- Keeps sparks and hands out of the guide and lift screw at the left of a pipe positioner's portal.
- Datum: x outward from the machine's middle, y back from the portal's face, z up from the floor.
- Behind it a flat carriage moves up and down with its front at y = -133. A ring of radius 509 on the carriage projects to y = -158 and passes at the inner edge.
- Outside: a side panel's face at x = 850 starts at y = 25. The portal's edge, x = 847, has an M6 thread at y 12.5, z 35.
- Above: a roof beam slopes 18 degrees down from z = 1,847 at the middle. It has an M6 thread about 830 down the slope, at y = -12.
- Below: the foot plate, 20 thick, ends at x = 625 in front of y = -146 and reaches x = 847 behind that, and a sloping gusset fills the corner up to x + z = 648.
- Three stays between it and the portal hold it off the carriage.
- Ten a year.

One piece of 3 mm S235, laser cut and folded, closes front, side and top without a welded corner. At ten a year the brake needs no special tool; all bends have a 3 mm inside radius.

The front lies at y = -150, so its inside clears the carriage by 14 mm. Side and top are folded back 174 mm over the portal's edge, and a 1 mm seam remains to the side panel. One M6 hole in each takes the screws.

The inner edge is bent back 15 degrees. This stiffens a free edge about 1.6 m long and sets its raw side 9 mm behind the front. That side still faces the machine's middle, so it is ground before painting. It ends near x = 518, some 8 mm from the moving ring, and still keeps about 5 mm from the carriage behind.

The cover alone doesn't keep hands out: its inner side is open above and below the carriage. There 138 mm lie free between this edge and the portal, over a height of up to 0.65 m, and a hand can reach round to the guide, and on through the lift arm's slot in the portal to the turning screw. The lift moves at 5.3 mm/s and only while a button is held. No fixed wall can close this side, since the carriage sweeps it from about z = 139 to 1,619. So the controls' designer is asked to fix that button in place, before the machine is used, at least 2.5 m from both covers' inner edges and in full view of them. Outstretched arms span about 2 m, so whoever holds it can't reach in with the other hand, and sees anyone else who does.

At the foot a 45 degree cut passes the gusset with about 2 mm to spare, the foot of the bent lip passes its ridge with 1 mm, and the lower edge stays 2 mm off the floor. A small relief separates the top fold from the bent lip.

The part in CadQuery (millimetres):

```python
"""Left front cover. x runs outward from the machine's middle, y up from the floor, and z back from the cover's face, which is the brief's y = -150."""

import math
import cadquery as cq


def sin(degrees):
    return math.sin(math.radians(degrees))


def cos(degrees):
    return math.cos(math.radians(degrees))


def tan(degrees):
    return math.tan(math.radians(degrees))


CLEAR = {5: 5.5, 6: 6.6, 8: 9, 10: 11, 12: 13.5, 16: 17.5, 20: 22}
HALF_WIDTH = 850
RIDGE = 1850
SLOPE = 18  # of the roof
COVER_Y = -150
SHEET = 3
SHEET_R = 3  # inside radius of all bends
FOLD = SHEET + SHEET_R
FLOOR_GAP = 2


def roof(x, below=0):
    """Height of the roof at x, or of a plane so far below it."""
    return RIDGE - below / cos(SLOPE) - abs(x) * tan(SLOPE)


BASE_T = 20
FOOT_HALF = 625
PORTAL_T = 25
GUSSET_X = 550
GUSSET_LEG = 100
GUSSET_T = 10
GUSSET_H = (GUSSET_LEG + GUSSET_T) * sin(45)
COVER_EDGE, LIP_X, LIP_ANGLE = 518, 552, 15
SEAM_GAP = 1
COVER_SCREW_Z, COVER_SCREW_S, COVER_SCREW_Y = 35, 830, -12


def fold(start, end, angle, outline):
    """Bends a sheet that lies on XY up along its edge from start to end, the sheet on the right hand.
    outline is the leg, along that edge and out from the bend. Gives the bend with its leg."""
    a, b = cq.Vector(*start), cq.Vector(*end)
    edge = cq.Plane(origin=a, xDir=b - a, normal=(0, 0, 1))
    bend = (
        cq.Workplane(cq.Plane(origin=a, xDir=edge.xDir, normal=-edge.yDir))
        .rect((b - a).Length, SHEET, centered=False)
        .revolve(angle, (0, FOLD), (1, FOLD))
    )
    leg = (
        cq.Workplane(edge)
        .transformed(rotate=(angle, 0, 0), offset=(0, FOLD * sin(angle), FOLD * (1 - cos(angle))))
        .polyline(outline)
        .close()
        .extrude(SHEET)
    )
    return bend.union(leg)


def strip(length, width):
    return [(0, 0), (length, 0), (length, width), (0, width)]


def make_left_front_cover():
    side, depth = HALF_WIDTH - FOLD, PORTAL_T - SEAM_GAP - COVER_Y - FOLD
    notch = GUSSET_X + BASE_T + GUSSET_H + 3  # x + height along the gusset's slope
    top = lambda x: (x, roof(x, FOLD))
    foot, lip = FOOT_HALF + 3, (LIP_X - COVER_EDGE) / cos(LIP_ANGLE) - 1
    lip_low, lip_top = (LIP_X, notch - LIP_X), (LIP_X, roof(LIP_X))
    relief = LIP_X + 8
    cover = (
        cq.Workplane("XY")
        .polyline([
            (foot, FLOOR_GAP),
            (side, FLOOR_GAP),
            top(side),
            top(relief),
            (relief, roof(relief, FOLD + 3)),
            (relief - 4, roof(relief - 4, FOLD + 3)),
            (relief - 4, roof(relief - 4)),
            lip_top,
            lip_low,
            (foot, notch - foot),
        ])
        .close()
        .extrude(SHEET)
    )
    height = lip_top[1] - lip_low[1]
    cover = cover.union(fold(lip_low, lip_top, LIP_ANGLE, [(0, 0), (height, 0), (height + lip * tan(SLOPE), lip), (lip, lip)]))
    height = roof(side, FOLD) - 1 - FLOOR_GAP
    cover = cover.union(fold((side, FLOOR_GAP + height), (side, FLOOR_GAP), 90, strip(height, depth)))
    cover = cover.union(fold(top(relief), top(side - 1), 90, strip((side - 1 - relief) / cos(SLOPE), depth)))

    side_screw = cq.Workplane("YZ", origin=(HALF_WIDTH, COVER_SCREW_Z, PORTAL_T / 2 - COVER_Y))
    roof_screw = cq.Workplane(cq.Plane(
        origin=(COVER_SCREW_S * cos(SLOPE), RIDGE - COVER_SCREW_S * sin(SLOPE), COVER_SCREW_Y - COVER_Y),
        xDir=(0, 0, 1),
        normal=(sin(SLOPE), cos(SLOPE), 0),
    ))
    for screw in (side_screw, roof_screw):
        cover = cover.cut(screw.circle(CLEAR[6] / 2).extrude(-FOLD))
    return cover


result = make_left_front_cover()
```
